Please design the cover for the cable end of an ionizer bar. It closes the end and takes the pull on the high-voltage cable. Heights are from the bar's back.

The cover goes over an aluminium profile, 20 mm wide with 3 mm back corners, and a plastic front that brings the depth to 33 mm. The front has 1.8 mm corners and ends 7.5 mm short of the profile's end, and the cover must close that gap too. The profile offers two lengthwise screw bores at height 4.5, 7 mm either side of centre, for 2.9 x 9.5 mm tapping screws.

A bought cable gland, M16 x 1.5 with 7 mm of thread and a 19 mm washer, screws in on the centreline at height 16.5. It is tightened with 3 N m and then pulled outward with 60 N.

The profile's bolt slot, 8.4 mm wide from height 1.5 to 5.5 with a 5.4 mm mouth to the back, must stay open for M5 bolt heads. Stay within 10 mm beyond the profile's end, and within a 25 x 40 mm section. 3,000 a year, 0 to 50 °C.

A thin shell with a thread and pockets, 3,000 times a year, is a moulding. I use ABS V0, with an unscrewing core for the gland's thread.

The head stands 8 mm beyond the profile, enough for the gland's 7 mm thread. The thread runs in a boss with a 1.8 mm wall, tied to both sides and ribbed to the front. A solid block there would sink and warp.

The pull acts at height 16.5 and the screws at 4.5. Pivoting on the back edge, the screws carry 60 x 16.5 / 4.5 = 220 N together. A pad therefore seats on the profile round them. Their heads are sunk 6 mm, which leaves 2 mm of plastic under each and 7.5 mm of screw in the profile.

The 1.1 mm skirt overlaps the profile by 10.5 mm, with 0.2 mm of play at its mouth. Between the screws, a funnel flaring 6 degrees a side leads bolt heads into the slot, and a notch passes their shanks.

The part in FreeCAD (millimetres):

```python
"""Cable cap."""

from math import radians, sqrt, tan
import FreeCAD as App
import Part
from FreeCAD import Vector

LENGTH, WIDTH, DEPTH = 300, 20, 33
DRAFT, EDGE_R = 0.5, 0.4
HOUSING_LENGTH = 284
WALL = 1.5
BACK_R = 3
SLOT_MOUTH, SLOT_WIDTH, SLOT_DEPTH = 5.4, 8.4, 4  # takes ISO 4017 M5 heads
FLOOR_Y = 8.5
SCREW_Y = 4.5
SCREW_Z = 7
SCREW_HOLE = 3.2
PLAY = 0.2
LIP_R = 1.8
CAP_LENGTH, CAP_WALL, CAP_END = 18.5, 1.1, 1.5
GLAND_Y = 16.5
GLAND_THREAD = 16
BOSS_WALL, BOSS_TIE, RIB, RIB_PITCH = 1.8, 7, 1.1, 11
RECESS_WIDTH, RECESS_DEPTH, RAMP = 5.9, 6, 6  # sinks the screw heads and leads the bolts in
CAP_HEAD = (LENGTH - HOUSING_LENGTH) / 2
SCREW_PORTS = [(SCREW_Y, side * SCREW_Z) for side in (1, -1)]


def section(x, low, high, radii=(0, 0, 0, 0)):
    """A rectangle across the bar at x, between two (y, z) corners, with rounded corners."""
    (y0, z0), (y1, z1) = low, high
    corners = [Vector(x, y0, z0), Vector(x, y1, z0), Vector(x, y1, z1), Vector(x, y0, z1)]
    turns = []
    for i, (corner, r) in enumerate(zip(corners, radii)):
        back = (corners[i - 1] - corner).normalize() * r
        ahead = (corners[(i + 1) % 4] - corner).normalize() * r
        turns.append((corner + back, corner + (back + ahead) * (1 - sqrt(0.5)), corner + ahead))
    edges = []
    for i, (start, middle, end) in enumerate(turns):
        if radii[i]:
            edges.append(Part.Arc(start, middle, end).toShape())
        edges.append(Part.LineSegment(end, turns[(i + 1) % 4][0]).toShape())
    return Part.Wire(edges)


def drafted(x, length, low, high, radii=(0, 0, 0, 0), draft=DRAFT):
    """A block along x from a rounded rectangle, drafted toward its far end."""
    inset = abs(length) * tan(radians(draft))
    far = section(
        x + length,
        (low[0] + inset, low[1] + inset),
        (high[0] - inset, high[1] - inset),
        [r - inset if r else 0 for r in radii],
    )
    return Part.makeLoft([section(x, low, high, radii), far], True, True)


def cap_form(grow, length):
    """The bar's outline, grown all round and drafted from the cap's mouth toward its end face at x = 0."""
    back, lip = BACK_R + grow, LIP_R + grow
    side = WIDTH / 2 + grow
    form = drafted(-CAP_LENGTH, length, (-grow, -side), (DEPTH + grow, side), (back, lip, lip, back))
    end = length - CAP_LENGTH
    return form.makeFillet(EDGE_R, [e for e in form.Edges if e.CenterOfMass.x > end - 0.01])


def cap_recess():
    """Two pockets for the screw heads, and between them a funnel that ends flush with the bolt slot."""
    r = RECESS_WIDTH / 2
    pocket = drafted(0, -RECESS_DEPTH, (PLAY, SCREW_Z - r), (SCREW_Y + r, SCREW_Z + r), (1, 1, r, r))
    ends = []
    for x, flare in ((-CAP_HEAD, 0), (0, CAP_HEAD * tan(radians(RAMP)))):
        side = SLOT_WIDTH / 2 + flare
        ends.append(section(x, (WALL - flare, -side), (WALL + SLOT_DEPTH + flare, side)))
    funnel = Part.makeLoft(ends, True, True)
    return pocket.fuse([pocket.mirror(Vector(0, 0, 0), Vector(0, 0, 1)), funnel])


depth = CAP_END - CAP_HEAD

# a pad seats on the housing's end, all round the screws
pad = drafted(-CAP_END, depth, (-FLOOR_Y, -WIDTH), (FLOOR_Y, WIDTH), draft=2 * DRAFT)

# notch in line with the slot
notch_side = SLOT_MOUTH / 2 + CAP_LENGTH * tan(radians(DRAFT))
notch = drafted(0, -CAP_LENGTH, (-SLOT_DEPTH, -notch_side), (SLOT_DEPTH, notch_side))

screw_holes = [
    Part.makeCylinder(SCREW_HOLE / 2, CAP_LENGTH, Vector(-CAP_LENGTH, y, z), Vector(1, 0, 0))
    for y, z in SCREW_PORTS
]

# the gland's boss, tied to the sides and ribbed to the front
boss_r = GLAND_THREAD / 2 + BOSS_WALL
boss = Part.makeCone(
    boss_r,
    boss_r - abs(depth) * tan(radians(DRAFT)),
    abs(depth),
    Vector(-CAP_END, GLAND_Y, 0),
    Vector(-1, 0, 0),
)
tie_side = (WIDTH + CAP_WALL) / 2
tie = drafted(-CAP_END, depth, (GLAND_Y - BOSS_TIE / 2, -tie_side), (GLAND_Y + BOSS_TIE / 2, tie_side))
ribs = [
    drafted(-CAP_END, depth, (GLAND_Y, z - RIB / 2), (DEPTH + CAP_WALL / 2, z + RIB / 2))
    for z in (-RIB_PITCH / 2, RIB_PITCH / 2)
]
gland_hole = Part.makeCylinder(
    GLAND_THREAD / 2, CAP_LENGTH, Vector(-CAP_LENGTH, GLAND_Y, 0), Vector(1, 0, 0)
)

# the room inside the cap, less all that stands in it
room = cap_form(PLAY, CAP_LENGTH - CAP_END).cut([pad, boss, tie] + ribs)

cable_cap = cap_form(PLAY + CAP_WALL, CAP_LENGTH).cut(room)
cable_cap = cable_cap.cut(cap_recess())
cable_cap = cable_cap.cut(notch)
cable_cap = cable_cap.cut(screw_holes + [gland_hole])

result = cable_cap.removeSplitter()
Part.show(result)
```
